Design the upper shell of a floor robot's front bumper. The 3.9 kg robot hits furniture at 0.29 m/s, and the shell then slides back 4. Origin: robot's centre on the floor, y rearward, in mm.

- A strip of radius 175, top at z 24.6, is fixed from below by M3 screws at (±86, −144.7), (±138, −96.4) and (±168, 9). At the screws it rises to z 24.8. The strip carries the travel stops.
- The chassis floor, z 20.2, supports the shell.
- Springs of 7 diameter push forward at x ±103, z 23.9, from y −128.
- Switch plungers at x ±86, z 30.5 end at y −140.6 and trip after 0.8.
- The top frame has radius 158, z 71.6 to 74, with skirts of the same radius down to z 38 and a rear wall that starts at y 22. The deck above it has radius 162.5, and its edge starts at z 75.3.
- A camera bezel, 139 × 32.6, fixed at x 0, z 47.8, front y −164.3, must see out.
- A sensor pane, 24.8 × 15.8, sits in the right flank (−x) at y −20, z 42.5. Its rim, 30 × 21, is glued to the shell's inside.

Yearly need: 100,000.

Each knock is ½ × 3.9 × 0.29² = 0.16 J, repeated for years. I therefore mould the shell in PC-ABS, which is tougher than plain ABS, with a 3 mm wall.

The top flange ends at radius 163 mm. After 4 mm of travel it still clears the frame by 1 mm, and it passes 1.3 mm below the deck's edge.

Six columns take M3 inserts in 4 mm holes. The front two also strike the switches. Their rear faces stand about 0.7 mm off the plungers, so the switches trip after 1.5 mm.

Two T-shaped ribs seat the springs. These ribs and two side feet reach down to z 20.3 and slide on the chassis floor.

With square inner corners, the T ribs would come too near the frame. After 4 mm of travel they would clear it by only 0.1 mm, which moulding tolerances can use up, so a rib might strike the frame before the strip reaches its stops. I therefore bevel these corners over the ribs' full height, by 1.2 mm at the top. That leaves 0.8 mm, and the springs keep their seats but for 0.6 mm at one edge.

The camera looks through a recess with a sill that falls toward the front and ends that splay outward, so the shell stays out of its view. This recess and the flank opening each need a slide. All else draws vertically.

CAD program (CadQuery, mm):

```python
"""Bumper."""

import math
import cadquery as cq

DRAFT = 0.7
SKIN_R = 174.5  # bumper and rear wall at their foot
SKIN_T = 3
SHOULDER_Z = 58
RIM_Z = 76.5
LEAN = 2.7
STRIP_Z = (14.5, 24.6)
FLANGE_R = 163  # inner edge of the bumper's top flange and of its strip
BUMPER_END_Y = 17
RECESS_R = 166.4  # where the front recess opens to the inside
FLANK_WINDOW = (-20, 42.5, 27, 18)  # y, z, length, height
FLOOR_TOP = 20.2
FRAME_Z = 71.6
FRAME_TOP = 74
STRIP_SCREWS = [(s * x, y) for x, y in ((86, -144.7), (138, -96.4), (168, 9)) for s in (-1, 1)]
BUMPER_SPRING_X = 103
BUMPER_SPRING_Y = (-128, -110)
BUMPER_FEET = (149.7, -62)
FAR = 200


def turned(*points):
    """A body of revolution about the Z axis, from its (r, z) outline."""
    return cq.Workplane("XZ").polyline(points).close().revolve(360, (0, 0), (0, 1))


def skin_form(foot):
    """The bumper's outside, solid within: upright to the shoulder, leaning in to a narrow rim, then a groove round the deck."""
    r, top = SKIN_R, RIM_Z
    return (
        cq.Workplane("XZ")
        .moveTo(0, foot)
        .lineTo(r, foot)
        .lineTo(r - 0.35, SHOULDER_Z)
        .threePointArc((r - 0.4 - LEAN / 4, (SHOULDER_Z + top) / 2), (r - 0.4 - LEAN, top - 0.6))
        .threePointArc((r - 0.8 - LEAN, top - 0.15), (r - 1.4 - LEAN, top))
        .lineTo(168.6, top)
        .lineTo(167, FRAME_TOP)
        .lineTo(0, FRAME_TOP)
        .close()
        .revolve(360, (0, 0), (0, 1))
    )


def skin_room(foot):
    r = SKIN_R - SKIN_T
    return (
        cq.Workplane("XZ")
        .moveTo(0, foot)
        .lineTo(r + (STRIP_Z[1] - foot) / 100, foot)
        .lineTo(r - 0.35, SHOULDER_Z)
        .threePointArc((r - 0.7, 64), (r - 1.6, 70))
        .lineTo(r - 3.2, FRAME_Z)
        .lineTo(0, FRAME_Z)
        .close()
        .revolve(360, (0, 0), (0, 1))
    )


def recess(grow=0.0):
    """The funnel round the bezel: a sill that slopes down to the front, and splayed ends."""
    low, high = 159, 178
    sill = lambda r: 30.8 - (r - RECESS_R) * 0.54 - grow * 1.1
    end = lambda y: 70.4 - (y + 150.8) * 0.7 + grow * 1.2
    top = 69.6 + 6 * grow
    ends = (
        cq.Workplane("XY", origin=(0, 0, 100))
        .polyline([(-end(-185), -185), (end(-185), -185), (end(-130), -130), (-end(-130), -130)])
        .close()
        .extrude(-100, taper=DRAFT if grow else 0)
    )

    def is_corner(e):
        a, b = e.startPoint(), e.endPoint()
        radial = abs(math.hypot(a.x, a.y) - math.hypot(b.x, b.y)) > 10
        return radial and (not grow or e.Center().z < 45)

    return (
        turned((low, sill(low)), (high, sill(high)), (high, top + 0.6), (low, top))
        .intersect(ends)
        .edges()
        .filter(is_corner)
        .fillet(7 + grow)
    )


def flank(grow, x0, x1, angle):
    """The wall sensor's window, drawn from outside at x0 inward to x1."""
    y, z, length, height = FLANK_WINDOW
    window = cq.Sketch().rect(length + 2 * grow, height + 2 * grow).vertices().fillet(5 + grow)
    return cq.Workplane("YZ", origin=(x0, y, z)).placeSketch(window).extrude(x1 - x0, taper=angle)


foot, (foot_x, foot_y) = STRIP_Z[1] + 0.2, BUMPER_FEET

deck_opening = cq.Workplane("XY", origin=(0, 0, FRAME_Z)).circle(FLANGE_R).extrude(FRAME_TOP - FRAME_Z)
end_y = BUMPER_END_Y - 0.6
behind = (
    cq.Workplane("XY", origin=(0, (end_y + 2 * FAR) / 2, foot))
    .rect(2 * FAR, 2 * FAR - end_y)
    .extrude(80 - foot, taper=DRAFT)
)
recess_wall = recess(2.2).intersect(
    turned(
        (RECESS_R, foot),
        (SKIN_R - 1.5, foot),
        (SKIN_R - 2, 62),
        (SKIN_R - 4, FRAME_Z + 1),
        (RECESS_R - 0.5, FRAME_Z + 1),
    )
)

bumper = (
    skin_form(foot)
    .cut(skin_room(foot))
    .cut(deck_opening)
    .cut(behind)
    .union(recess_wall)
    .cut(recess())
    .cut(flank(0.8, -176, -168, 25))
    .cut(flank(-1, -176, -168, 0))
)

# Columns for the strip's inserts, spring seats, and feet that slide on the chassis
inside = turned(
    (0, FLOOR_TOP),
    (171.6, FLOOR_TOP),
    (171.6, foot),
    (SKIN_R - 1.5, foot),
    (SKIN_R - 2, 62),
    (SKIN_R - 4, FRAME_Z + 1),
    (0, FRAME_Z + 1),
)
rib_top = cq.Workplane("XY", origin=(0, 0, FRAME_Z + 1))
rib_drop = FLOOR_TOP + 0.1 - (FRAME_Z + 1)

x, y = BUMPER_SPRING_X, BUMPER_SPRING_Y[0]
spring_seat = (
    rib_top.polyline(
        [
            (x - 4.3, y - 1.9),
            (x + 4.3, y - 1.9),
            (x + 4.3, y + 0.5),
            (x - 4.3 + 1.2, y + 0.5),  # the corner nearest the frame, which it must clear after the travel
            (x - 4.3, y + 0.5 - 1.2),
        ]
    )
    .close()
    .extrude(rib_drop, taper=0.55)
)
spring_web = rib_top.center(x, y - 7).rect(2.4, 14).extrude(rib_drop, taper=0.55)
slide_foot = rib_top.center((foot_x + 176) / 2, foot_y).rect(176 - foot_x, 2.4).extrude(rib_drop, taper=0.55)

ribs = spring_seat.union(spring_web).union(slide_foot)
ribs = ribs.union(ribs.mirror("YZ"))
for x, y in STRIP_SCREWS:
    column = (
        cq.Workplane("XY", origin=(1.02 * x, 1.02 * y, FRAME_Z + 1))
        .slot2D(0.04 * math.hypot(x, y) + 2 * 3.8, 2 * 3.8, math.degrees(math.atan2(y, x)))
        .extrude(foot - (FRAME_Z + 1), taper=0.55)
    )
    ribs = ribs.union(column)
bumper = bumper.union(ribs.intersect(inside))

# Insert bores: a chamfered mouth, a straight seat, then a drafted core
insert_bore = turned(
    (0, foot),
    (2 + 0.3, foot),
    (2, foot + 0.3),
    (2, foot + 4.5),
    (2 - (FRAME_Z - foot - 4.5) * math.tan(math.radians(0.55)), FRAME_Z),
    (0, FRAME_Z),
)
for x, y in STRIP_SCREWS:
    bumper = bumper.cut(insert_bore.translate((x, y, 0)))

result = bumper
```
